In a robot joint's strain wave reducer, a thin steel cup delivers its torque through a flat boss to an output flange. This part presses the boss against the flange from inside the cup and centres the two.

Datum: the boss's inner face.
- The boss is 40 mm across and 3 mm thick, with a 20 mm bore. Outside 40 mm the cup's floor is thin and flexes at every input turn.
- The flange behind it has a 20 H7 bore and eight M6 threads on a 30 mm circle. Each screw pulls with 10 kN.
- Four 3 mm dowels on a 26 mm circle end 0.2 mm below the datum and must not work out.
- A coupling 39 mm across spins 9.9 mm inside the datum. Nothing may touch it.
- The joint passes 157 N m in a shock.
- It runs in grease. 2,000 are needed a year.

The plate spreads screw load, centres two bores and must stay clear of a spinning coupling. It is turned from C45 and drilled.

M6 cap heads are 10 mm wide, so on a 30 mm circle they reach 40 mm, which sets the plate's diameter. They are 6 mm high. With a plate 3 mm thick they end 9 mm from the datum and leave 0.9 mm to the coupling.

Eight screws at 10 kN hold 8 × 10,000 × 0.15 × 0.015 = 180 N m by friction, above the 157 N m shock. This needs boss and flange degreased before they are joined. With grease between them friction falls to about 0.1 and holds only 120 N m. The dowels must then take the other 37 N m: 37 / (4 × 0.013) = 710 N each, or 100 N/mm² in shear, which steel pins bear easily.

A 19.98 mm spigot passes through the boss and 1.5 mm into the flange, so one turned diameter centres both. Its 14 mm bore leaves a 3 mm wall. The plate has no holes over the dowels and so keeps them in. Its outer edge toward the cup has a 0.5 mm radius, because a sharp edge would dig in where the floor begins to flex.

CAD program (build123d, mm):

```python
"""Cup 25 clamp plate. The datum, the boss's inner face, lies at z = 26.5; the output flange is toward +z."""

import math
from dataclasses import dataclass
from build123d import *

EDGE = 0.3  # usual chamfer
FIT = 0.02  # play of a pilot in its H7 bore
PITCH = {2: 0.4, 2.5: 0.45, 3: 0.5, 4: 0.7, 5: 0.8, 6: 1, 8: 1.25}  # ISO metric coarse
CLEARANCE = {2: 2.4, 2.5: 2.9, 3: 3.4, 4: 4.5, 5: 5.5, 6: 6.6}  # ISO 273
DRILL_POINT = 140
PRESSURE_ANGLE = 25
TOOTH_DEPTH = 1.35
ROOT_CLEARANCE = 0.1
TOOTH_THINNING = 0.3
MOUTH_TAPER = 1.1  # toward the mouth the teeth drop a tenth more than the sprung cup flares
TIP_GAP = 0.01  # between the tips of the relaxed gears
ROLLER_PLAY = 0.01  # graded rollers take it up to a light preload
RING_STEP = 1.5
RELIEF_W, RELIEF_DEPTH = 0.9, 0.2  # grinding relief at the root of a track
PLUG_SET_BACK = 0.1  # a plug's flanks lie behind the ring's, so that it never stands in the rollers' way


@dataclass
class Holes:
    """A circle of like holes, drilled from level z to level end."""

    name: str
    count: int
    circle: float
    first: float  # angle of the first hole
    d: float
    z: float
    end: float
    kind: str = "plain"  # plain, tapped or reamed
    blind: bool = False
    edge: float = 0.2  # chamfer at the mouth
    far_edge: float = 0  # and where it comes out
    sink: tuple = ()  # counterbore: diameter, depth

    def __post_init__(self):
        self.way = math.copysign(1, self.end - self.z)
        self.depth = abs(self.end - self.z)
        self.drill_d = round(self.d - PITCH[self.d], 2) if self.kind == "tapped" else self.d
        self.drill_depth = self.depth + {"plain": 0, "reamed": 1, "tapped": 2 * PITCH.get(self.d, 0)}[self.kind] * self.blind
        self.point = self.drill_d / 2 / math.tan(math.radians(DRILL_POINT / 2))

    def places(self, z=0):
        return [Pos(0, 0, z) * place for place in PolarLocations(self.circle / 2, self.count, self.first)]


@dataclass
class Gearing:
    """Flexspline, rigid gear and wave bearing of one frame size."""

    teeth: int  # the rigid gear has two more
    module: float
    bore: float  # of the flexspline, a sliding fit on the wave bearing
    rim: float  # metal under the teeth
    wall: float  # of the barrel
    web: float  # of the diaphragm, which is thinner because it bends most
    cam_d: float  # mean diameter of the oval
    width: float  # of the wave bearing
    ball: float
    length: float  # from mouth to diaphragm
    inset: float  # from mouth to wave bearing
    back_taper: float = 0.5  # behind the balls the teeth rise by this share of what the cup falls away

    def __post_init__(self):
        self.rise = self.module  # of the oval above its mean radius
        self.balls_at = self.inset + self.width / 2  # from the mouth; the teeth have their nominal sizes there
        self.flare = self.rise / (self.length - self.balls_at)  # slope of the sprung wall, which hinges at the diaphragm
        self.root_d = self.bore + 2 * self.rim
        self.tip_d = self.root_d + 2 * round(TOOTH_DEPTH * self.module, 2)
        self.flank_d = self.tip_d - 2 * self.rise  # the rigid gear's tips reach down to it
        self.mouth_tip_d = round(self.tip_d + 2 * self.lift(0), 2)
        self.barrel_d = self.bore + 2 * self.wall
        self.ring_tip_d = self.tip_d + 2 * TIP_GAP
        self.ring_root_d = self.tip_d + 2 * round(self.rise + ROOT_CLEARANCE * self.module, 2)
        self.shift = (self.root_d / self.module - self.teeth + 2.5) / 2
        self.ball_circle = (self.bore + self.cam_d) / 2
        self.shoulder_d = self.cam_d + 0.4 * self.ball  # behind the inner race
        self.lip_d = self.ball_circle + 0.2 * self.ball  # retains the cage
        self.bend = 0.03 * self.bore  # radius between barrel and diaphragm

    def lift(self, s):
        """How far the teeth lie outside their nominal place, s from the mouth. Sprung into mesh, they then lie level and bear across their face."""
        return self.flare * (s - self.balls_at) * (MOUTH_TAPER if s < self.balls_at else self.back_taper)

    def tooth(self, d):
        """Thickness of a flexspline tooth at diameter d, over the balls. Its flank is the involute's chord."""
        foot, head = self.involute_tooth(self.flank_d), self.involute_tooth(self.tip_d)
        return foot + (head - foot) * (d - self.flank_d) / (self.tip_d - self.flank_d)

    def involute_tooth(self, d):
        involute = lambda a: math.tan(a) - a
        angle, pitch_d = math.radians(PRESSURE_ANGLE), self.module * self.teeth
        at_pitch = self.module * (math.pi / 2 + 2 * self.shift * math.tan(angle) - TOOTH_THINNING)
        return d * (at_pitch / pitch_d + involute(angle) - involute(math.acos(pitch_d * math.cos(angle) / d)))


@dataclass
class Track:
    """The 90 degree track of a crossed roller bearing. It is a full complement: less than one roller's room stays free."""

    d: float
    z: float
    roller: float
    count: int
    gap: float = 1  # between the rings

    def __post_init__(self):
        self.inner_d, self.outer_d = round(self.d - self.gap, 1), round(self.d + self.gap, 1)
        self.depth = (self.roller + ROLLER_PLAY) / math.sqrt(2)  # from a roller's middle to the root
        self.plug_depth = self.depth + PLUG_SET_BACK * math.sqrt(2)  # and to the root in a filling plug

    def flank(self, side, way):
        """Mouth and root of one flank. side: 1 in the outer ring, -1 in the inner; way: 1 above the middle, -1 below."""
        return [(self.outer_d if side > 0 else self.inner_d, self.z + way * (self.depth - self.gap / 2)), (self.d + side * (2 * self.depth - RELIEF_W), self.z + way * RELIEF_W / 2)]

    def groove(self, side, way):
        """Both flanks and the relief between them, starting on the side way."""
        relief = [(self.d + side * 2 * (self.depth + RELIEF_DEPTH), self.z + k * way * RELIEF_W / 2) for k in (1, -1)]
        return self.flank(side, way) + relief + self.flank(side, -way)[::-1]

    def places(self, first=0):
        tilts = [Rot(0, 45 * (-1) ** k, 0) for k in range(self.count)]
        return [Pos(0, 0, self.z) * place * tilt for place, tilt in zip(PolarLocations(self.d / 2, self.count, first), tilts)]


def stand(at, swing, tilt, clock):
    return Pos(*at) * Rot(0, 0, swing) * Rot(tilt, 0, 0) * Rot(0, 0, clock)


def in_mesh(gear, oval_angle, teeth_on):
    """Angle of a cup whose teeth meet the rigid gear's gaps at the oval's ends."""
    return (360 * teeth_on - 2 * oval_angle) / gear.teeth


class CUP25:
    """Flanged cup unit, size 25, 50 : 1. z = 0 is the input face of the housing's flange; the output lies toward +z."""

    name, rated, peak = "Cup 25", 39, 98  # N m: steady; starting and stopping
    flange_d, flange_z, flange_edge = 107, 9, 0.6
    flange_circle, flange_count, flange_screw = 96, 8, 5
    pilot_d, mouth_z = 67, -3  # h7, for the motor adapter
    face_groove = (79, 83.5, 1.1)  # inside, outside, depth: for the adapter's O-ring
    seat_d, seat_z = 86, 17  # h7, for the host's bore
    body_d, ring_z, seam_z, front_z = 85, 27.5, 34, 40.5
    teeth_z, cavity_d, spigot_d, spigot_h = 8.5, 66.5, 69, 1.5
    track = Track(d=62, z=seam_z + RING_STEP, roller=5, count=38)
    step_d = 72.5  # pilot between the outer ring's halves
    ring_circle, ring_count, ring_screw, ring_length, ring_thread = 78, 16, 3, 18, 6.5
    join_count, join_screw, join_length, join_step = 4, 3, 12, 1.5
    rim_d, rim_z, seal, seal_z = 69, 45, (58, 66, 4), 40.5
    face_z, face_d, bore_d = 46, 55, 20
    out_circle, out_count, out_screw, out_thread = 42, 8, 8, 11
    boss_d, boss_z, floor_z, clamp_t, clamp_bore = 40, 29.5, 26.5, 3, 14
    web_root, web_taper, boss_blend = 0.35, 5, 1.5  # the diaphragm thickens toward the boss
    boss_circle, boss_screw, boss_length = 30, 6, 14
    dowel_circle, dowel_count, dowel = 26, 4, (3, 8)
    cam_z, cam_back_z, float_gap = -1.5, 9.5, 0.5
    slider_d, slider_t, lug_w, lug_h, hub_flange_t = 38, 3.5, 7, 1.8, 3.5
    hub_d, hub_z, shaft_d, key = 26, -6, 14, (5, 2.3)  # H7 bore; DIN 6885 keyway: width, depth
    set_angles = ()  # an M5 screw and an 18 washer in the motor shaft's end hold this hub
    washer_d, washer_t = 48.4, 0.5
    clip, clip_angle = (24.9, 1.2, 2.8, 4.4, 2), 141  # DIN 471: groove, thickness, back, lugs, plier holes
    track_grease, gear_grease = 3, 30  # grams
    gear = Gearing(teeth=100, module=0.6, bore=61.3, rim=0.55, wall=0.4, web=0.22, cam_d=45.2, width=9, ball=5.5, length=floor_z - mouth_z, inset=cam_z - mouth_z)
    ratio = -gear.teeth // 2
    frame = stand((-59, 136, 156.5), -152, 87.5, 160)
    wave_angle = 268
    wave, output = frame * Rot(0, 0, wave_angle), frame * Rot(0, 0, in_mesh(gear, wave_angle, 1))


def half_section(outline):
    """Sketch for a revolve about z. Corners are (diameter, z), then a chamfer or a negative radius."""
    with BuildSketch(Plane.XZ) as section:
        with BuildLine():
            Polyline(*[(d / 2, z) for d, z, *_ in outline], close=True)
        make_face()
        for d, z, edge in sorted((corner for corner in outline if len(corner) > 2), key=lambda corner: -corner[2]):
            corner = section.vertices().sort_by_distance((d / 2, z, 0))[0]
            (chamfer if edge > 0 else fillet)(corner, abs(edge))
    return section.sketch


def hole_shape(h):
    """What spot drill, drill, counterbore and tap take out of one hole."""
    wall = [(h.sink[0], 0), (h.sink[0], h.sink[1]), (h.d, h.sink[1])] if h.sink else [(h.d + 2 * h.edge, 0), (h.d, h.edge)]
    if h.far_edge:
        wall += [(h.d, h.depth - h.far_edge), (h.d + 2 * h.far_edge, h.depth), (0, h.depth)]
    elif h.blind:
        wall += [(h.d, h.depth), (h.drill_d, h.depth)] * (h.kind == "tapped") + [(h.drill_d, h.drill_depth), (0, h.drill_depth + h.point)]
    else:
        wall += [(h.d, h.depth), (0, h.depth)]
    with BuildPart() as hole:
        revolve(half_section([(d, h.z + h.way * depth) for d, depth in [(0, 0), *wall]]), axis=Axis.Z)
    return hole.part


def drill(patterns):
    """Cuts circles of holes into the part that is being built."""
    for holes in patterns:
        shape = hole_shape(holes)
        with PolarLocations(holes.circle / 2, holes.count, holes.first):
            add(shape, mode=Mode.SUBTRACT)


def boss_screw_holes(u, z, end, **more):
    return Holes("boss screw holes", u.out_count, u.boss_circle, 180 / u.out_count, u.boss_screw if "kind" in more else CLEARANCE[u.boss_screw], z, end, edge=0.15, **more)


def clamp_outline(u):  # its spigot centres the boss on the output flange
    back_z, end_z, spigot_d = u.floor_z - u.clamp_t, u.boss_z + 1.5, u.bore_d - FIT
    return [(u.clamp_bore, back_z, 0.2), (u.boss_d, back_z, 0.2), (u.boss_d, u.floor_z, -0.5), (spigot_d, u.floor_z), (spigot_d, end_z, EDGE), (u.clamp_bore, end_z, 0.2)]


def clamp_holes(u):
    return [boss_screw_holes(u, u.floor_z - u.clamp_t, u.floor_z)]


u = CUP25

with BuildPart() as plate:
    revolve(half_section(clamp_outline(u)), axis=Axis.Z)
    drill(clamp_holes(u))

result = plate.part
```
